All power, signals and air enter a bench robot through one removable plate at the rear of its base. Datum: base centre line y = 0, bench z = 0.

- The base's rear face is about 130 mm wide and 130 high. Its opening spans y = ±53 and z = 18 to 114, with 8 mm corners.
- M4 threads in the base at y = ±58, z = 12 and 120. A 1 mm gap is kept for a seal.
- Main connector: 41.3 mm body, 50.8 mm square flange, M3 screws on a 39.7 mm square.
- One M16 signal socket; air bulkheads M12 and M14, with 17 mm hexagons.
- A battery tray hangs on the inner side by M3 screws at y = 21 and 37, z = 42.
- The plate must take the push of mating the plugs and be bonded to earth.
- It draws out when batteries are changed.
- Dry rooms; 1,000 a year.

This is a flat panel with holes, so it is laser-cut from 4 mm S235 steel and painted, with threads and earth contacts masked. Steel bonds to the tray, and 4 mm gives the M3 threads eight pitches, so the main connector and the tray need no nuts.

The plate is 129 × 122 mm with 10 mm corners and four 4.5 mm holes for the base's screws. The main connector sits at y = −18, z = 66, in the middle of the height. The two air bulkheads at y = −36 and −10, z = 103, and the signal socket at y = 30, z = 101, stand in a row above it. The corners of the inner M14 nut can reach z = 112.8, just inside the opening's edge at 114.

Each connector hole is 0.4 mm over its thread or body. The space below the signal socket stays free for the tray's screws.

The part in CadQuery (millimetres):

```python
"""Connector plate, drawn flat: x is the base's y, y is the height over the bench, and z runs from the outer face (0) into the base."""

import cadquery as cq


def grid(us, vs, centre=(0, 0)):
    return [(centre[0] + u, centre[1] + v) for u in us for v in vs]


def both(value):
    return -value, value


CLEAR = {2: 2.4, 3: 3.4, 4: 4.5, 5: 5.5, 6: 6.6}
THICK = 4
BOX_W = 130
BOX_H = 130
BOX_WINDOW = (both(53), (18, 114))
PANEL_SIZE, PANEL_AT = (BOX_W - 1, BOX_H - 8, 10), (0, sum(BOX_WINDOW[1]) / 2)
PANEL_SCREWS = grid(both(58), (12, 120))
MAIN_AT = (-18, 66)
MAIN_D = 41.3
MAIN_HOLES = 39.7
MAIN_SCREWS = grid(both(MAIN_HOLES / 2), both(MAIN_HOLES / 2), MAIN_AT)
SIGNAL_AT, AIR_AT = (30, 101), {4: (-36, 103), 6: (-10, 103)}  # air: by the tube inside
AIR_NECK = {4: 12, 6: 14}
TRAY_Z = 22
TRAY_SCREWS = grid((21, 37), [TRAY_Z + 20])

width, height, corner = PANEL_SIZE

flat = (
    cq.Workplane("XY")
    .center(*PANEL_AT)
    .rect(width, height)
    .extrude(THICK)
    .edges("|Z")
    .fillet(corner)
    .faces(">Z")
    .workplane(origin=(0, 0, 0))
    .pushPoints(PANEL_SCREWS)
    .hole(CLEAR[4])
)

for place, d in ((MAIN_AT, MAIN_D), (SIGNAL_AT, 16), *[(AIR_AT[tube], neck) for tube, neck in AIR_NECK.items()]):
    flat = flat.faces(">Z").workplane(origin=(0, 0, 0)).pushPoints([place]).hole(d + 0.4)

# M3 threads, at their outer diameter
flat = flat.faces(">Z").workplane(origin=(0, 0, 0)).pushPoints(MAIN_SCREWS + TRAY_SCREWS).hole(3)

result = flat
```
